A toothed belt 30 mm wide, with teeth 8 mm apart, tends to wander off its pulley, and this piece stops it at one end of the teeth. The pulley is Ø44.5 over its teeth, which are 36 mm long, and the belt's back runs at about Ø49; beyond the teeth a Ø36 shoulder stands out, with a thin rim that can be worked. The belt only brushes against the piece as it runs in at up to 1500 rpm, in oil mist, and there is one at each end of the pulley, so 40,000 are needed a year.

Side forces are small, so 1 mm sheet is enough. DC01 takes the forming without cracking, and both steps are press work: a ring is blanked, then its rim is flared.

The hole is Ø36.15, an easy fit on the Ø36 shoulder. The pulley's thin rim is then spread over the ring's inner edge, which needs no screws and no weld.

The ring lies flat against the ends of the teeth and closes their gaps. From 0.5 mm above the tooth tips it leans outward at 15°, so a belt that comes in off line is led back and meets no sharp edge. The bend is rounded to 3 mm on one face and 4 mm on the other.

The rim ends at Ø51, just above the belt's back, so the belt can't climb over it.

The part in build123d (millimetres):

```python
"""Pulley flange."""

from math import acos, cos, radians, sin, tan
from build123d import *

PULLEY_TEETH, BELT_PITCH, PITCH_LINE = 18, 8, 0.686
PULLEY_D = round(PULLEY_TEETH * BELT_PITCH / radians(180) - 2 * PITCH_LINE, 2)
GUIDE_D, GUIDE_T, GUIDE_SEAT_D, GUIDE_PLAY, GUIDE_FLARE = 51, 1, 36, 0.15, 15


def lean(depth, angle):
    return depth * tan(radians(angle))


def outline(corners):
    """A sketch through corners (x, y) or (x, y, radius)."""
    if sum(a[0] * b[1] - a[1] * b[0] for a, b in zip(corners, [*corners[1:], corners[0]])) < 0:
        corners = corners[::-1]
    points, bends = [Vector(*c[:2]) for c in corners], []
    for k, p in enumerate(points):
        if len(corners[k]) == 2:
            bends.append((p, None, p))
            continue
        r, back, on = corners[k][2], (points[k - 1] - p).normalized(), (points[(k + 1) % len(points)] - p).normalized()
        half = acos(back.dot(on)) / 2
        bends.append((p + back * (r / tan(half)), p + (back + on).normalized() * (r / sin(half) - r), p + on * (r / tan(half))))
    edges = []
    for k, (start, middle, end) in enumerate(bends):
        if (start - bends[k - 1][2]).length > 1e-6:
            edges.append(Edge.make_line(bends[k - 1][2], start))
        if middle is not None:
            edges.append(Edge.make_three_point_arc(start, middle, end))
    return Face(Wire(edges))


def section(corners):
    """Half a section through the axis, from corners (radius, z), to be revolved."""
    return outline(corners).moved(Location(Plane.XZ))


def guide_corners(inner, outer):
    """The pulley flange's section between two radii: flat over the teeth, then flared."""
    knee = PULLEY_D / 2 + 0.5
    rise = lean(outer - knee, GUIDE_FLARE)
    return [(inner, 0), (knee, 0, 3 + GUIDE_T), (outer, rise), (outer, rise + GUIDE_T / cos(radians(GUIDE_FLARE))), (knee - lean(GUIDE_T, GUIDE_FLARE / 2), GUIDE_T, 3), (inner, GUIDE_T)]


with BuildPart() as guide:
    revolve(section(guide_corners((GUIDE_SEAT_D + GUIDE_PLAY) / 2, GUIDE_D / 2)), Axis.Z)

result = guide.part
```
